Design the rear end of a small aircraft's fuselage pod. It carries the tail boom and comes off to reach the avionics. Datum: boom axis at the pod's split; y aft, z up, mm.

- Front pod: 68 wide at the split, bottom at z -84. Its collar reaches y 14, lying 1.5 inside the outer surface, with M3 inserts on both sides at y 7, z -42 and 40.
- Boom socket: 16 across, from y 62 to 130, where its 19 mm rim bears. An M3 thumb screw locks the boom in it from starboard at y 90.
- Wing: its flat underside passes at z 67 and falls 3° aft.
- Arming switch: 12 mm thread, starboard, y 32, z -8, safe from a stray hand.
- Satellite receiver: 25 x 25 x 9, high up inside.

The tail presses down with 18 N at y 740. Dry outdoor use. We need 60 a year.

The boom's load is the main task: 18 N x 0.64 m is 11.6 N m about the socket's middle, or some 170 N at each end of its length. The piece must also fair a wide pod into a thin boom. Sintered PA12 makes shell and inner structure in one, and 60 a year would not pay for a mould.

The shell is 1.4 thick, and 1.2 in the flat roof under the wing. A sleeve with a 1.4 wall holds the socket in a 16.2 bore, which leaves 0.1 all round for glue. At its front end a 2.4 wall ties it to both flanks; a 2 mm upright web runs aft from there, and the last 22 mm are solid round the bore.

The front edge slips over the pod's collar, with four 3.4 holes for the screws. The top is cut 0.2 below the wing. The switch sits on a 3 mm wall at the bottom of a well 18 across, so that a hand sliding along the flank does not press it. A shelf at z 30 carries the receiver under the roof. The outside is filled and painted.

CAD program (CadQuery, mm):

```python
"""Pod tail. Here y runs aft from the spinner's tip, z up from the floor, and starboard is -x; the brief's datum lies at y 580, z 112."""

import math
import cadquery as cq

GLUE = 0.1  # bond line
PLAY = 0.2  # between sintered faces that slide
RUN = 0.3  # a sintered hole is so much wider than what turns or slides in it
CLEAR = {2.2: 2.5, 3: 3.4, 4: 4.5, 5: 5.5, 6: 6.6}  # ISO 273, medium
WING_Y = 433
WING_Z = 196
INCIDENCE = 3
ROOT_CHORD = 305
WING_FOIL = ((100, -3, 0), (13, -3, 220), (1.8, -1.9, 9), (-0.8, 0.3, 3), (3, 3.2, 22), (10, 5.6, 95), (23, 7.2, 240), (42, 7, 400), (60, 5.1, 380), (100, -2.6, 0))
UNDERSIDE = WING_FOIL[0][1] / 100  # of the chord
KEEL_FROM = 44
POD_ROWS = ((268, 14, 70, 134), (274, 22, 55, 147), (284, 29, 39, 161), (302, 34, 25, 171), (332, 36, 18, 174), (370, 37, 18, 179), (433, 37, 18, 192),
            (490, 37, 18, 208), (540, 37, 18, 210), (590, 33, 32, 204), (640, 24, 66, 178), (685, 15, 93, 140), (710, 10, 102, 123))
POD_FULL = (3, 2.4)  # below and above the middle; 2 would be an ellipse
POD_WALL, WALL = 1.4, 2.4
POD_SPLIT, POD_LAP = 580, 14  # the pod is longer than the printer's room
LAP_SCREWS_Z = (70, 152)
LAP_SEAT = 33
SWITCH_X, SWITCH_Y, SWITCH_Z, SWITCH_D, SWITCH_WALL, SWITCH_WELL = -21, 612, 104, 12, 3, 18  # sunk in a well, behind the thrower's hand
RECEIVER_SHELF = (600, 628, 142)  # y from, to; z
LOCK_SEAT = {"nose": 25, "payload": 38, "wing": 32, "boom": 18.5, "tail": 14.5}  # thumb screws bear so far from the middle
BOOM_Z = 112
BOOM_ENDS = (652, 1140)  # y of the boom's front and rear ends
SOCKET_D = 16
SOCKET_DEEP = 60
SOCKET_END = 10
BOOM_LOCK = 18
FAR = 2000


def sin(degrees):
    return math.sin(math.radians(degrees))


def cos(degrees):
    return math.cos(math.radians(degrees))


def between(pair, share):
    return pair[0] + (pair[1] - pair[0]) * share


def block(x0, x1, y0, y1, z0, z1):
    return cq.Workplane("XY", origin=(x0, y0, z0)).box(x1 - x0, y1 - y0, z1 - z0, centered=False)


def boss(place, d, z0, z1):
    return cq.Workplane(place).workplane(offset=z0).circle(d / 2).extrude(z1 - z0)


def smooth(rows, y):
    """The row at y, on curves that pass through the given rows without overshooting them."""
    rates = [[(v - u) / (b[0] - a[0]) for u, v in zip(a, b)] for a, b in zip(rows, rows[1:])]
    slopes = [rates[0], *([2 * p * q / (p + q) if p * q > 0 else 0 for p, q in zip(a, b)] for a, b in zip(rates, rates[1:])), rates[-1]]
    k = max(0, min(len(rows) - 2, sum(row[0] <= y for row in rows) - 1))
    step = rows[k + 1][0] - rows[k][0]
    t = (y - rows[k][0]) / step
    return [(1 + 2 * t) * (1 - t) ** 2 * a + t * (1 - t) ** 2 * step * p + t * t * (3 - 2 * t) * b + t * t * (t - 1) * step * q
            for a, b, p, q in zip(rows[k], rows[k + 1], slopes[k], slopes[k + 1])]


def pod_body(inset=0, stations=30, spokes=10):
    """The pod from end to end, or the room so far inside it. The stations lie at even steps along its skin."""
    steps = [math.hypot(b[0] - a[0], max(abs(v - u) for u, v in zip(a[1:], b[1:])) / 2) for a, b in zip(POD_ROWS, POD_ROWS[1:])]
    rows = [(sum(steps[:k]), *row) for k, row in enumerate(POD_ROWS)]
    outlines = []
    for k in range(stations + 1):
        along = between((1.5 * inset, sum(steps) - inset), k / stations)
        (y, *sizes), (ahead, *later) = smooth(rows, along)[1:], smooth(rows, along + 1)[1:]
        half, bottom, top = (a + sign * inset * math.hypot(1, (b - a) / (ahead - y)) for a, b, sign in zip(sizes, later, (-1, 1, -1)))
        arches = []
        for full, up in zip(POD_FULL, (-1, 1)):
            angles = [180 * n / spokes for n in range(spokes + 1)]
            reach = [(abs(sin(a)) ** full + abs(cos(a)) ** full) ** (-1 / full) for a in angles]
            rim = [cq.Vector(up * half * r * cos(a), y, (top + bottom) / 2 + up * (top - bottom) / 2 * r * sin(a)) for a, r in zip(angles, reach)]
            rise = cq.Vector(0, 0, up * (top - bottom) / 2 * math.pi / spokes)
            arches.append(cq.Edge.makeSpline(rim, tangents=[rise, rise * -1], parameters=list(range(spokes + 1)), scale=False))
        outlines.append(cq.Wire.assembleEdges(arches))
    return cq.Workplane(obj=cq.Solid.makeLoft(outlines))


UNDER = UNDERSIDE * ROOT_CHORD  # the centre wing's flat underside

SWITCH_SEAT = cq.Plane((SWITCH_X, SWITCH_Y, SWITCH_Z), (0, 1, 0), (-1, 0, 0))
LAP_SEATS = [cq.Plane((side * LAP_SEAT, POD_SPLIT + POD_LAP / 2, z), (0, 1, 0), (side, 0, 0)) for side in (1, -1) for z in LAP_SCREWS_Z]
SOCKET = cq.Plane((0, BOOM_ENDS[0], BOOM_Z), (-1, 0, 0), (0, 1, 0))
BOOM_SEAT = cq.Plane((-LOCK_SEAT["boom"], BOOM_ENDS[0] + BOOM_LOCK, BOOM_Z), (0, 0, 1), (-1, 0, 0))


def under_wing(gap):
    """What is to be taken away to leave that gap below the wing's flat underside."""
    return (
        block(-100, 100, KEEL_FROM - 14, 400, UNDER - gap, 100)
        .rotate((0, 0, 0), (1, 0, 0), -INCIDENCE)
        .translate((0, WING_Y, WING_Z))
    )


room = (
    pod_body(POD_WALL)
    .cut(under_wing(POD_WALL))
    .cut(block(-100, 100, BOOM_ENDS[0] + 36, FAR, 0, 300))
    .cut(block(-100, 100, BOOM_ENDS[0] - 8, BOOM_ENDS[0] - 8 + WALL, BOOM_Z - 12, BOOM_Z + 12))
    .cut(block(-1, 1, BOOM_ENDS[0] - 8, FAR, 0, 300))
    .cut(block(-100, 100, *RECEIVER_SHELF[:2], RECEIVER_SHELF[2] - POD_WALL, RECEIVER_SHELF[2]))
    .cut(boss(SOCKET, SOCKET_D + 3, -SOCKET_END, SOCKET_DEEP))
    .cut(boss(BOOM_SEAT, 9, -12, 0))
    .cut(boss(SWITCH_SEAT, SWITCH_WELL + 2 * POD_WALL, -SWITCH_WALL, 20))
)

part = (
    pod_body()
    .cut(block(-100, 100, 0, POD_SPLIT + GLUE, 0, 300))
    .cut(under_wing(PLAY))
    .union(boss(BOOM_SEAT, 12, -4, 0))
    .cut(boss(BOOM_SEAT, 13, 0, 6))
)
for seat in LAP_SEATS:
    part = part.union(boss(seat, 8, -3, 0))
part = part.cut(room)
for seat in LAP_SEATS:
    part = part.cut(boss(seat, CLEAR[3], -5, 0))
part = (
    part.cut(boss(SWITCH_SEAT, SWITCH_WELL, 0, 20))
    .cut(boss(SWITCH_SEAT, SWITCH_D + RUN, -SWITCH_WALL, 0))
    .cut(boss(SOCKET, SOCKET_D + 2 * GLUE, -SOCKET_END - 1, SOCKET_DEEP))
    .cut(boss(BOOM_SEAT, CLEAR[3], -12, 0))
)

result = part
```
